A spring toy would run down in a moment without something to slow it. This part rocks against a star wheel, and only its own inertia sets the pace: about 160 swings a second at full wind.

Origin on its axis; z runs along the shafts.

- Star wheel: axis at x -4.1, eight pointed teeth, tips at 2.9 mm radius, gaps down to 1.6, from z -4.8 to -3.8. It brings at most 0.45 N mm.
- Bearings: 1.28 mm holes, in a floor with its face at z -6.9 and in a plate from z 0.3 to 1.5, which is fitted blind and has a funnel 0.4 deep.
- Room round the axis: the nearest wall is 2.9 mm away, in the direction 66 degrees from +X toward +Y. The star wheel's shaft goes on upward, 1.7 across. A cam pinion turns at x -1.7, y -5.3; it is 3.7 across, from z -6.2 to 0.

It must start by itself from any position, even with dry teeth. Greased, indoors. 50,000 a year.

Inertia is the whole job, and the wall is only 2.9 mm away, so the material has to be heavy. A fly weight 5 mm across and 2.8 high in zinc weighs about 0.36 g. In acetal it would have less than a quarter of the inertia, and the toy would run about twice as fast. Die casting gives weight, anchor and pivots in one shot.

The anchor lies at the star's level, from z -5.1 to -3.3, with the weight on top. Its two nibs stand 2.5 mm from the star's axis and 63 degrees apart, about a tooth and a half, so one is pushed while the other is free. A tooth meets each face at about 45 degrees to the nib's path, so the anchor starts from rest at any friction under 0.5. All its corners are rounded to 0.1 mm for casting and wear. The farthest one swings 3.3 mm from the axis, on the side away from the wall, and clears the cam pinion by 0.4 mm.

The pivots are 1.2 mm and pointed, and a cone under the funnel limits the end play. The mould parts between anchor and weight, where the shaft is thickest.

CAD program (CadQuery, mm):

```python
"""Pallet. An anchor whose nibs span a tooth and a half of the star wheel, which lies at -X; its fly weight sets the pace."""

from math import cos, radians, sin, tan
import cadquery as cq


def polar(radius, angle, centre=(0, 0)):
    return (centre[0] + radius * cos(radians(angle)), centre[1] + radius * sin(radians(angle)))


DRAFT = 0.6
END_PLAY = 0.15  # at each end of a shaft
LEAD_IN = 0.3
PALLET_SPAN = 4.1
CASE_HALF = 8.3
CASE_FLOOR = 1.4
PARTITION_T = 1.2
FLOOR = CASE_HALF - CASE_FLOOR  # inner face of each half's floor
SPRING_ROOM = 5.4
SPRING_RIM = FLOOR - SPRING_ROOM
GEAR_RIM = SPRING_RIM - PARTITION_T
SHOULDERS = (-FLOOR + END_PLAY, GEAR_RIM - END_PLAY)  # between which the gears run
WHEEL_T, LAYER_GAP = 1.0, 0.5
MID_WHEEL_Z = -6.3
CAM_WHEEL_Z = MID_WHEEL_Z + WHEEL_T + LAYER_GAP
CAM_PINION_Z = CAM_WHEEL_Z + WHEEL_T  # top of the star wheel
MAIN_WHEEL_Z = CAM_PINION_Z + LAYER_GAP
PIVOT_D, PIVOT_L, ARBOR_D = 1.2, 1.4, 1.7
PIVOT_TIP = SPRING_RIM + LEAD_IN
FUNNEL = 0.4  # in the partition, gathers the tip of each pivot
NIB_CIRCLE, NIB_R, NIB_WEDGE, NIB_BACK = 2.5, 0.1, 42.0, 1.2
ENTRY_AT, ENTRY_FACE, ENTRY_L = -29.0, -85.0, 1.6  # degrees round the star, slope and length of the face
EXIT_AT, EXIT_FACE, EXIT_L = 34.0, -5.0, 1.3
PALLET_BELLY, PALLET_BACK = (-0.6, 0), [(-0.6, -2.8), (1.2, -0.8), (1.2, 0.8), (-0.3, 2.4)]
FLY_D, FLY_T = 5.0, 2.8
PALLET_Z = CAM_WHEEL_Z - 2 * END_PLAY


def turned(*outline):
    """A round body about Z from its outline of (radius, z)."""
    points = [(0, outline[0][1]), *outline, (0, outline[-1][1])]
    return cq.Workplane("XZ").polyline(points).close().revolve(360, (0, 0, 0), (0, 1, 0))


def drafted(radius, length):
    """The radius at the far end of a drafted shank."""
    return radius - abs(length) * tan(radians(DRAFT))


def arbor(parting):
    """The shaft of a small wheel: thickest at the mould's parting, with a pointed pivot at each end. Its upper shoulder is a cone, under the partition's funnel."""
    low, high = SHOULDERS
    pivot, top = PIVOT_D / 2, drafted(ARBOR_D / 2, high - parting)
    neck = high + FUNNEL
    return turned(
        (pivot - LEAD_IN / 2, low - PIVOT_L), (pivot, low - PIVOT_L + LEAD_IN), (pivot, low),
        (drafted(ARBOR_D / 2, parting - low), low), (ARBOR_D / 2, parting),
        (top, neck - top + pivot), (pivot, neck), (pivot, SPRING_RIM), (pivot - LEAD_IN, PIVOT_TIP),
    )


entry, exit_ = [polar(NIB_CIRCLE, at, (-PALLET_SPAN, 0)) for at in (ENTRY_AT, EXIT_AT)]
outline = [
    entry, polar(ENTRY_L, ENTRY_FACE, entry), *PALLET_BACK, polar(NIB_BACK, EXIT_FACE + NIB_WEDGE, exit_),
    exit_, polar(EXIT_L, EXIT_FACE, exit_), PALLET_BELLY, polar(NIB_BACK, ENTRY_FACE + NIB_WEDGE, entry),
]
anchor = cq.Sketch().polygon([*outline, entry]).vertices().fillet(NIB_R).reset()
fly = turned((FLY_D / 2, MAIN_WHEEL_Z), (drafted(FLY_D / 2, FLY_T), MAIN_WHEEL_Z + FLY_T))

pallet = (
    arbor(MAIN_WHEEL_Z)
    .union(cq.Workplane("XY", origin=(0, 0, PALLET_Z)).placeSketch(anchor).extrude(MAIN_WHEEL_Z - PALLET_Z))
    .union(fly)
)

result = pallet
```
